- Holds a bare video camera by its M12 lens at the front of a racing drone, looking up 21 degrees.
- The plate therefore leans back 21 degrees between two decks, each 2 mm thick and 35 mm apart, kept apart by standoffs.
- Each deck has one central slot for it, 7.7 mm across the craft and 2.7 mm fore and aft.
- Upright walls stand 28.1 mm apart at its sides.
- A cable tie round the lens holder steadies the camera.
- The top deck is lowered on last, over this plate and others, so the upper end must find its slot easily.
- No screws: the decks must hold it.
- 3,000 a year; carbon and glass sheet cannot be cut in the shop.

The lean sets the length. A 1.5 mm plate, 37.0 mm between its shoulders and tipped 21 degrees, stands 35.1 mm high over its edges. That is 0.1 mm more than the deck gap, so the decks clamp it when they are screwed together.

It is routed from phenolic laminate, 27.8 mm wide, which leaves 0.15 mm to each wall. One 7.5 mm tab at each end enters a deck. The tabs are 3.2 mm long, while the tilted path through a deck is about 2.1 mm, so they pass right through and a missed slot shows at once. The upper tab has a 0.5 mm chamfer on its rear edge, and all tab corners have 0.3 mm. Round reliefs beside the tabs let the shoulders seat.

The lens hole is 12.3 mm, centred 26 mm up the plate. A 6 x 2.5 mm slot on each side takes the tie.

The model, in build123d:

```python
"""Camera carrier."""

import math
from build123d import *

CAMERA_T = 1.5
DECK_GAP = 35
SIDE_RELIEF = 1.8
CARRIER_NIP = 0.1
TAB_LEAD, CARRIER_LEAD = 0.3, 0.5  # chamfers that lead the tabs in: on their corners, and behind the carrier's upper one
CARRIER_W = 27.8
CARRIER_TAB = 7.5
CARRIER_TILT = 21
CARRIER_TAB_L = 3.2  # both tabs pass right through their decks
LENS_D, LENS_AT = 12.3, 26
CAMERA_TIE, CAMERA_TIE_X = (6, 2.5), 10.4  # a slot each side of the lens, for a tie round its holder
SIN_TILT, COS_TILT, TAN_TILT = (f(math.radians(CARRIER_TILT)) for f in (math.sin, math.cos, math.tan))
CARRIER_H = (DECK_GAP + CARRIER_NIP - CAMERA_T * SIN_TILT) / COS_TILT


def both_sides(x, y):
    return [(-x, y), (x, y)]


with BuildPart() as plate:
    with BuildSketch() as outline:
        with Locations((0, CARRIER_H / 2)):
            Rectangle(CARRIER_TAB, CARRIER_H + 2 * CARRIER_TAB_L)
        chamfer(outline.vertices(), TAB_LEAD)
        Rectangle(CARRIER_W, CARRIER_H, align=(Align.CENTER, Align.MIN))
        with Locations((0, CARRIER_H / 2)), GridLocations(CARRIER_TAB + SIDE_RELIEF, CARRIER_H, 2, 2):
            Circle(SIDE_RELIEF / 2, mode=Mode.SUBTRACT)
    extrude(amount=CAMERA_T)
    with BuildSketch():
        with Locations((0, LENS_AT)):
            Circle(LENS_D / 2)
        with Locations(*both_sides(CAMERA_TIE_X, LENS_AT)):
            SlotOverall(*CAMERA_TIE, rotation=90)
    extrude(amount=CAMERA_T, mode=Mode.SUBTRACT)
    with BuildSketch(Plane.YZ), Locations((CARRIER_H + CARRIER_TAB_L, CAMERA_T)):
        RegularPolygon(CARRIER_LEAD, 4)
    extrude(amount=CARRIER_TAB, both=True, mode=Mode.SUBTRACT)

result = plate.part
```
